The output of a small planetary gearbox needs a shaft that also carries the planets at 150 rpm, under up to 27 N m, 400 N sideways 20.5 mm ahead of the mounting face, and 300 N of thrust. Measured from that face, the customer's hub takes a 14 mm h7 end that reaches 35 mm ahead, with a 5 x 5 x 25 key and an M5 end thread; a 17 mm lip seal runs from 3 mm ahead to 4 mm behind, a 17 mm bearing sits at 6 to 16 mm and a 20 mm bearing at 43 to 50 mm. Three planets, 15.6 mm across and 10.8 mm long over their washers, turn on 5 x 18 mm pins 14.4 mm off the axis, centred 27.5 mm behind the face. They mesh with a 15.6 mm sun that enters from the rear, inside a ring gear of 42.1 mm tip diameter. Yearly need: 3,000.

Shaft and carrier are one piece of 42CrMo4, turned from bar and milled, so the torque crosses no joint between them. The track under the seal is hardened, and the seats are ground.

The cage is 41 mm across, with two 4 mm cheeks. Three windows, 20 mm wide and 11 mm long, let the planets in from the side with 0.2 mm of end play. They break into a 17 mm bore, where the sun meshes. Pin holes start in the rear cheek and stop inside the front one; a 3.5 mm hole lets the air out.

The seal's track is 16.95 mm, so the bearing slides over it to its 17.01 mm seat. A 22 mm shoulder and a circlip groove hold the bearing. At that groove, 16.2 mm across, bending is 400 × 26.5 / 417 = 25 MPa.

The model, in FreeCAD:

```python
"""Output shaft. Shaft and planet carrier in one piece."""

import FreeCAD as App
import Part
from FreeCAD import Vector
from math import cos, radians, sin

LEAD_IN = 0.4
TIGHT = 0.01
KEY_GRIP = 0.02  # the keyway is narrower than the key (P9)
PITCH = {2.5: 0.45, 3: 0.5, 4: 0.7, 5: 0.8}
OUTPUT_D, OUTPUT_L, COLLAR_L, COLLAR_FILLET = 14, 35, 4, 0.5
OUTPUT_KEY, OUTPUT_KEY_L, OUTPUT_KEY_SINK = 5, 25, 3
X_OUTPUT_KEY = -20.5
END_THREAD_L, END_DRILL_L, END_SINK_D = 12, 16, 5.8
SEAL_TRACK_D = 16.95  # h11, so that the bearing passes over it without touching
OUTPUT_BORE = 17
OUTPUT_BEARING_W = 10
TAIL_BORE = 20
TAIL_BEARING_W = 7
X_BEARING = 6
X_TAIL_BEARING = 43
X_LIP = X_BEARING + OUTPUT_BEARING_W
SHAFT_CLIP_D, SHAFT_CLIP_T = 16.2, 1  # DIN 471 17 x 1
CLIP_PLAY = 0.1  # the groove's spare width lies under the bearing's edge, so the clip holds the ring without end float
MODULE = 0.6
SUN_TEETH, PLANET_TEETH, PLANETS = 24, 24, 3
ORBIT = MODULE * (SUN_TEETH + PLANET_TEETH) / 2
PLANET_W, PLANET_FLOAT = 10, 0.1
PIN_D, PIN_L, PIN_GRIP, PIN_VENT, PIN_SINK_D = 5, 18, 0.015, 3.5, 5.6  # the pin is m6, its hole ground under size
THRUST_T = 0.8
THRUST_SINK = 0.4
SHOULDER_D, CARRIER_D, SUN_ROOM_D = 22, 41, 17
X_CARRIER, X_SUN_ROOM, X_WINDOW, X_CHEEK = 18, 20.5, 22, 37
X_CARRIER_END = X_TAIL_BEARING + TAIL_BEARING_W
THRUST_ROOM = THRUST_T - THRUST_SINK + PLANET_FLOAT
WINDOW_L = PLANET_W + 2 * THRUST_ROOM
WINDOW_W, WINDOW_CORNER, WINDOW_FLOOR, WINDOW_LEAD_IN = 20, 3.5, 6.2, 0.6


def outline(outside, inside):
    """The outside and the inside of a turned piece as (radius, z) points, with their chamfers cut."""
    ring = [Vector(p[0] / 2, p[1], 0) for p in outside + inside[::-1]]
    corners = []
    for k, p in enumerate(outside + inside[::-1]):
        near = (ring[k - 1], ring[(k + 1) % len(ring)]) if len(p) > 2 else ()
        cut = [ring[k] + (q - ring[k]).normalize() * p[2] for q in near] or [ring[k]]
        corners.append([(v.x, v.y) for v in cut])
    return sum(corners[:len(outside)], []), sum(corners[len(outside):], [])[::-1]


def half_section(turned):
    outside, inside = turned
    points = [Vector(r, 0, z) for r, z in outside + inside[::-1]]
    return Part.Face(Part.makePolygon(points + points[:1]))


WINDOW_GROOVE = [(CARRIER_D, X_WINDOW - WINDOW_LEAD_IN), (CARRIER_D - 2 * WINDOW_LEAD_IN, X_WINDOW),
                 (CARRIER_D - 2 * WINDOW_LEAD_IN, X_WINDOW + WINDOW_L), (CARRIER_D, X_WINDOW + WINDOW_L + WINDOW_LEAD_IN)]
OUTPUT_TURNED = outline(
    [(OUTPUT_D - TIGHT, -OUTPUT_L, 0.6), (OUTPUT_D - TIGHT, -COLLAR_L), (SEAL_TRACK_D, -COLLAR_L, 0.6),
     (SEAL_TRACK_D, X_BEARING - SHAFT_CLIP_T), (SHAFT_CLIP_D, X_BEARING - SHAFT_CLIP_T), (SHAFT_CLIP_D, X_BEARING + CLIP_PLAY),
     (OUTPUT_BORE + TIGHT, X_BEARING + CLIP_PLAY), (OUTPUT_BORE + TIGHT, X_LIP), (SHOULDER_D, X_LIP), (SHOULDER_D, X_CARRIER),
     (CARRIER_D, X_CARRIER, LEAD_IN), *WINDOW_GROOVE, (CARRIER_D, X_CHEEK, LEAD_IN), (SHOULDER_D, X_CHEEK), (SHOULDER_D, X_TAIL_BEARING),
     (TAIL_BORE + TIGHT, X_TAIL_BEARING), (TAIL_BORE + TIGHT, X_CARRIER_END, LEAD_IN)],
    [(END_SINK_D, -OUTPUT_L), (5, (END_SINK_D - 5) / 2 - OUTPUT_L), (5, END_THREAD_L - OUTPUT_L),
     (5 - PITCH[5], END_THREAD_L - OUTPUT_L), (5 - PITCH[5], END_DRILL_L - OUTPUT_L), (0, END_DRILL_L - OUTPUT_L),
     (0, X_SUN_ROOM), (SUN_ROOM_D, X_SUN_ROOM), (SUN_ROOM_D, X_CARRIER_END, LEAD_IN)])


def polar(radius, angle):
    return radius * cos(radians(angle)), radius * sin(radians(angle))


def on_circle(d, count=4, start=45):
    return [polar(d / 2, start + 360 * k / count) for k in range(count)]


def keyway():
    x, r = OUTPUT_KEY_SINK - OUTPUT_D / 2, (OUTPUT_KEY - KEY_GRIP) / 2
    low, high = X_OUTPUT_KEY - OUTPUT_KEY_L / 2, X_OUTPUT_KEY + OUTPUT_KEY_L / 2
    a, b = Vector(x, r, high - r), Vector(x, -r, high - r)
    c, d = Vector(x, -r, low + r), Vector(x, r, low + r)
    slot = Part.Wire([Part.Arc(a, Vector(x, 0, high), b).toShape(), Part.makeLine(b, c),
                      Part.Arc(c, Vector(x, 0, low), d).toShape(), Part.makeLine(d, a)])
    return Part.Face(slot).extrude(Vector(-OUTPUT_KEY, 0, 0))


PIN_HOLES = on_circle(2 * ORBIT, PLANETS, 0)

shaft = half_section(OUTPUT_TURNED).revolve(Vector(0, 0, 0), Vector(0, 0, 1), 360)
collar = [e for e in shaft.Edges if isinstance(e.Curve, Part.Circle) and abs(e.Curve.Center.z + COLLAR_L) < 0.1]
shaft = shaft.makeFillet(COLLAR_FILLET, [min(collar, key=lambda e: e.Curve.Radius)])
shaft = shaft.cut(keyway())

window = Part.makeBox(CARRIER_D / 2, WINDOW_W, WINDOW_L, Vector(WINDOW_FLOOR, -WINDOW_W / 2, X_WINDOW))
window = window.makeFillet(WINDOW_CORNER, [e for e in window.Edges if e.BoundBox.XLength > CARRIER_D / 4])
for k in range(PLANETS):
    shaft = shaft.cut(window.rotated(Vector(0, 0, 0), Vector(0, 0, 1), 360 * k / PLANETS))

for x, y in PIN_HOLES:
    shaft = shaft.cut(Part.makeCylinder((PIN_D - PIN_GRIP) / 2, PIN_L, Vector(x, y, X_CHEEK - PIN_L)))
    shaft = shaft.cut(Part.makeCone(0, PIN_SINK_D / 2, PIN_SINK_D / 2, Vector(x, y, X_CHEEK - PIN_SINK_D / 2)))
    shaft = shaft.cut(Part.makeCylinder(PIN_VENT / 2, X_CHEEK - X_CARRIER + 1, Vector(x, y, X_CARRIER - 1)))

result = shaft.removeSplitter()
Part.show(result)
```
